Mains and 24 V windings share one coil former, one wound over the other. This part separates them.

- Under it: the finished mains winding, 59.4 x 72 mm in outline with round corners, filling the 55 mm between the former's two flanges.
- Over it: the 24 V winding, 5.8 mm thick, which needs at least 53.2 mm of that height.
- Core legs stand 40 mm to each side of the coil's axis.
- Withstand 3,750 V between the windings.
- At least 7 mm of creepage from one winding to the other, also at the flanges.
- Bear 130 °C and soak in impregnating resin.
- It goes on in the winding machine, 20,000 times a year.

The difficult place is the edge, not the face. A film cut to 55 mm would leave almost no surface path between the windings at the flanges. So the polyester film is wider than the former. Its edges are slit into feathers and turn up both flanges as it is wound on from the roll, and the upper winding lies in the trough.

The edges rise 7.2 mm from the mains winding and stand 1 mm above the 24 V winding. A surface path must climb that 1 mm, cross the edge and go 7.2 mm down behind the film: about 8 mm.

Several layers make up 0.4 mm. At 3,750 V that is 9.4 kV/mm, which polyester film bears easily. The slits of successive layers are staggered, so no gap runs straight through; the creepage from slit to slit between the layers must still be checked. The turned-up edges take 0.4 mm at each flange, which leaves 54.2 mm for the upper winding. At 36.9 mm from the axis they stay 3.1 mm clear of the core legs.

The part in OpenSCAD (millimetres):

```openscad
// Barrier. Feathered film, wider than the bobbin: its edges turn up both flanges and stand out past the secondary, which lies in the trough.

$fn = 96;

BOBBIN_H = 59.5;
FLANGE_T = 2.25;
TUBE_W = 44;
TUBE_D = 56.6;
TUBE_R = 1.5;
PRI_BUILD = 7.7;
BARRIER_T = 0.4;
CUFF = 7.2;  // the turned-up edges give 8 of creepage between the windings
ROUNDING = 1.25;  // turns pack tighter at the corners than on the faces
COIL_H = BOBBIN_H - 2 * FLANGE_T;
eps = 0.01;

// The coil's outline at this build over the tube.
module round_tube(build) {
    r = TUBE_R + ROUNDING * build;
    offset(r = r)
        square([TUBE_W + 2 * build - 2 * r, TUBE_D + 2 * build - 2 * r], center = true);
}

module layer(build, height) {
    linear_extrude(height = height, center = true)
        round_tube(build);
}

difference() {
    union() {
        // the wall ends halfway into the turned-up edges
        layer(PRI_BUILD + BARRIER_T, COIL_H - BARRIER_T);
        for (end = [-1, 1])
            translate([0, 0, end * (COIL_H - BARRIER_T) / 2])
                layer(PRI_BUILD + CUFF, BARRIER_T);
    }
    layer(PRI_BUILD, COIL_H + 2 * eps);
}
```
